Please design the middle bone of a robot thumb. Datum: its near pin, x along the pin, y to the back, z to the tip.

Near end: the link before has two lugs, 10 mm over both, rounded at 7 mm and cut back in front to 4.27 mm where the cord's dowel swings past, with flat shoulders 7.3 mm below the pin. The thumb must stop straight against those shoulders. The 3 mm pin is held by your part. A cord pulls up to 379 N, at x −1.6, on a 2.02 mm dowel at y −4.7, z 2.9.

Far end, z 37: the tip's ears stand 10.3 mm apart on a 3 mm pin, which turns in two bushes in your part, 4.24 mm outside, 2 long. A 2 mm pin in those ears swings past in front at radius 5.

A coupler and a 4 mm spring lie side by side inside, and a 0.8 mm sensor lead runs in front of the spring. The spring hooks on a dowel at y 3, z 28.2. A rubber pad is bonded to palm and flanks from z 10.5 to 30.7. The tip takes 15 N, 56 mm from the near pin. Indoor use; 200 a year.

Ears grip the joint behind, lugs carry the joint ahead, and a 6 mm channel between them houses coupler and spring. All of it is milled from 6061-T6.

The ears are 2.85 mm thick, with a fork of 10.3 mm for 0.15 mm of play a side. Their middles stand 13.15 mm apart and the cord pulls at x −1.6, so the nearer ear takes (6.575 + 1.6) / 13.15 = 62 % of it. The cord's dowel bears on that ear with 0.62 × 379 / (2.85 × 2) = 41 MPa on average. Behind the pin each ear has a flat heel, 7.3 mm below it, which lands on the shoulder and stops the thumb at straight.

From z 10.5 on, the body narrows from 16 to 14 mm, so the pad's flanks get a seat 1 mm deep. The channel is open toward the palm there, and the pad closes it. A narrow bridge ties the ears together just before that opening.

The far lugs are 2 mm thick and 6 mm apart, with 4.2 mm seats for the bushes. Their front is cut back for the passing pin. A spot face, 7 mm across and 0.2 deep, rings the near pin on both sides.

The part in FreeCAD (millimetres):

```python
"""Second thumb link."""

import FreeCAD as App
import Part
from FreeCAD import Vector
import math

GAP = 0.3  # between the round end of a link and its neighbour
SIDE_PLAY = 0.15  # between an ear and its lug
BACK_WALL = 1.4
CORNER, HOLLOW = 1.7, 2.5  # inside corners of milled pockets, and of outlines
PIN_D, SMALL_PIN_D = 3, 2  # hardened dowels
LEAD_IN, SMALL_LEAD_IN = 0.3, 0.15  # chamfer at the mouth of a hole; the small one where walls are thin
PIN_FIT = 0.02
PIN_HOLE = PIN_D - PIN_FIT
SMALL_PIN_HOLE = SMALL_PIN_D  # the small dowels are bought oversize, and take the smallest reamer
SLOT, LUG = 6, 2  # room between two lugs, and a lug's thickness
BUSH_SEAT = 4.2  # each lug holds a greased bronze bush, through which its pin slips
TONGUE = SLOT + 2 * LUG
FORK = TONGUE + 2 * SIDE_PLAY
HEEL_FROM = 2  # the flats on the ears that stop a driven joint begin this far from the pin

# Radius of ears and lugs, depth of the fork, and width over the ears
BASE_R, BASE_WEB, BASE_EARS = 7, 9.5, 16
BASE_FLOOR = BASE_R + GAP
BASE_BACK = BASE_FLOOR + BACK_WALL
MIDDLE_R = 6
MIDDLE_FLOOR = MIDDLE_R + GAP
MIDDLE_BACK = MIDDLE_FLOOR + BACK_WALL

SPOT_FACE = (7, 0.2)  # a shallow ring round the near pin
COUPLER_HEAD = (-3.9, 3.2)
CURL_ANCHOR = (-4.7, 2.9)  # pin across the ears, on whose thimble the cord is hitched
LENGTH, PAD_FROM, WIDTH, NECK = 37, 10.5, 14, 5.5
BODY_PIN = (3, 28.2)
KEEPER_GAP = 0.25
HOOD = 1  # where the back wall of the fork begins
FAR = 2 * BASE_BACK


def polar(r, degrees):
    return r * math.cos(math.radians(degrees)), r * math.sin(math.radians(degrees))


def at(y, z):
    """A point of the outline, on the outer face of an ear."""
    return Vector(-BASE_EARS / 2, y, z)


def arc(centre, r, start, end):
    """An arc of the outline round centre (y, z), between two angles."""
    points = []
    for degrees in (start, (start + end) / 2, end):
        y, z = polar(r, degrees)
        points.append(at(centre[0] + y, centre[1] + z))
    return Part.Arc(*points).toShape()


def lines(*points):
    return Part.makePolygon([at(*p) for p in points]).Edges


def link_outline():
    """A link from the side."""
    top = LENGTH
    throat, hollow = (-NECK, top - MIDDLE_FLOOR), (-NECK, PAD_FROM + 2.5)

    # an ear is round in front, with a flat heel behind, which stops a driven joint at straight
    heel_end = (math.sqrt(BASE_BACK ** 2 - BASE_FLOOR ** 2), -BASE_FLOOR)
    heel_angle = math.degrees(math.atan2(heel_end[1], heel_end[0]))

    # what a lug gives up in front, where a pin in the next link's ears swings past
    angle = math.degrees(math.atan2(COUPLER_HEAD[1], COUPLER_HEAD[0]))
    lug = math.hypot(*COUPLER_HEAD) - SMALL_PIN_D / 2 - KEEPER_GAP
    reach = lug + CORNER  # from the lug's pin to the centres of the relief's corners
    tip = polar(reach, angle)
    tip = (tip[0], top + tip[1])
    drop = MIDDLE_FLOOR - CORNER
    root = (-math.sqrt(reach ** 2 - drop ** 2), top - drop)
    root_angle = math.degrees(math.atan2(-drop, root[0])) + 360
    crown_end = angle - math.degrees(math.asin(CORNER / MIDDLE_R))
    crown_y, crown_z = polar(MIDDLE_R, crown_end)
    edge_y, edge_z = polar(CORNER, angle - 90)

    edges = [arc((0, 0), BASE_R, 180, 270)]
    edges += lines((0, -BASE_R), (HEEL_FROM, -BASE_FLOOR), heel_end)
    edges.append(arc((0, 0), BASE_BACK, heel_angle, 0))
    edges += lines((BASE_BACK, 0), (BASE_BACK, PAD_FROM), (MIDDLE_BACK, top - MIDDLE_R), (MIDDLE_R, top))
    edges.append(arc((0, top), MIDDLE_R, 0, crown_end))
    edges += lines((crown_y, top + crown_z), (tip[0] + edge_y, tip[1] + edge_z))
    edges.append(arc(tip, CORNER, angle - 90, angle - 180))
    edges.append(arc((0, top), lug, angle, root_angle))
    edges.append(arc(root, CORNER, root_angle - 180, -90))
    edges += lines((root[0], top - MIDDLE_FLOOR), throat, hollow, (-BASE_R, PAD_FROM), (-BASE_R, 0))
    return Part.Face(Part.Wire(edges))


def pocket(width, y0, y1, z0, z1, axis):
    """A milled pocket, centred across the link, with round corners along axis."""
    box = Part.makeBox(width, y1 - y0, z1 - z0, Vector(-width / 2, y0, z0))
    corners = [e for e in box.Edges
               if abs((e.Vertexes[1].Point - e.Vertexes[0].Point).dot(axis)) > e.Length / 2]
    return box.makeFillet(CORNER, corners)


def cross_hole(spot, d, width, lead_in):
    """A hole through the link at (y, z), with a chamfer at both mouths."""
    y, z = spot
    tools = [Part.makeCylinder(d / 2, width, Vector(-width / 2, y, z), Vector(1, 0, 0))]
    for way in (-1, 1):
        tools.append(Part.makeCone(d / 2 + lead_in, d / 2, lead_in,
                                   Vector(way * width / 2, y, z), Vector(-way, 0, 0)))
    return tools


link = link_outline().extrude(Vector(BASE_EARS, 0, 0))
hollow_edges = [e for e in link.Edges
                if e.CenterOfMass.distanceToPoint(Vector(0, -NECK, PAD_FROM + 2.5)) < 0.01]
link = link.makeFillet(HOLLOW, hollow_edges)

Y, Z = Vector(0, 1, 0), Vector(0, 0, 1)
tools = []
for way in (-1, 1):
    # seats of the pad's flanks, then shoulders
    for width, z in ((WIDTH, PAD_FROM), (TONGUE, LENGTH - MIDDLE_FLOOR)):
        x = width / 2 if way > 0 else -width / 2 - FAR
        tools.append(Part.makeBox(FAR, 2 * FAR, 2 * LENGTH - z, Vector(x, -FAR, z)))

# fork, open to the back up to the hood that covers the joint
tools.append(pocket(FORK, BASE_FLOOR - FAR, BASE_FLOOR, -FAR, BASE_WEB, Y))
tools.append(pocket(FORK, 0, FAR, -FAR, HOOD, Y))

# channel for coupler, spring and lead; it passes under a bridge
tools.append(pocket(SLOT, BACK_WALL - BASE_R, BASE_FLOOR, 0, PAD_FROM + 2.5, Z))
tools.append(pocket(SLOT, MIDDLE_FLOOR - FAR, MIDDLE_FLOOR, PAD_FROM, 2 * LENGTH, Y))
tools.append(pocket(SLOT, 0, FAR, LENGTH - MIDDLE_R / 2, 2 * LENGTH, Y))

tools += cross_hole((0, 0), PIN_HOLE, BASE_EARS, LEAD_IN)  # the joint pin's hole
tools += cross_hole((0, LENGTH), BUSH_SEAT, TONGUE, SMALL_LEAD_IN)  # the bushes' seats
tools += cross_hole(CURL_ANCHOR, SMALL_PIN_HOLE, BASE_EARS, SMALL_LEAD_IN)  # the hole in the ears
tools += cross_hole(BODY_PIN, SMALL_PIN_HOLE, WIDTH, LEAD_IN)  # the spring pin's hole

for way in (-1, 1):
    tools.append(Part.makeCylinder(SPOT_FACE[0] / 2, SPOT_FACE[1],
                                   Vector(way * BASE_EARS / 2, 0, 0), Vector(-way, 0, 0)))

for tool in tools:
    link = link.cut(tool)

result = link.removeSplitter()
Part.show(result)
```
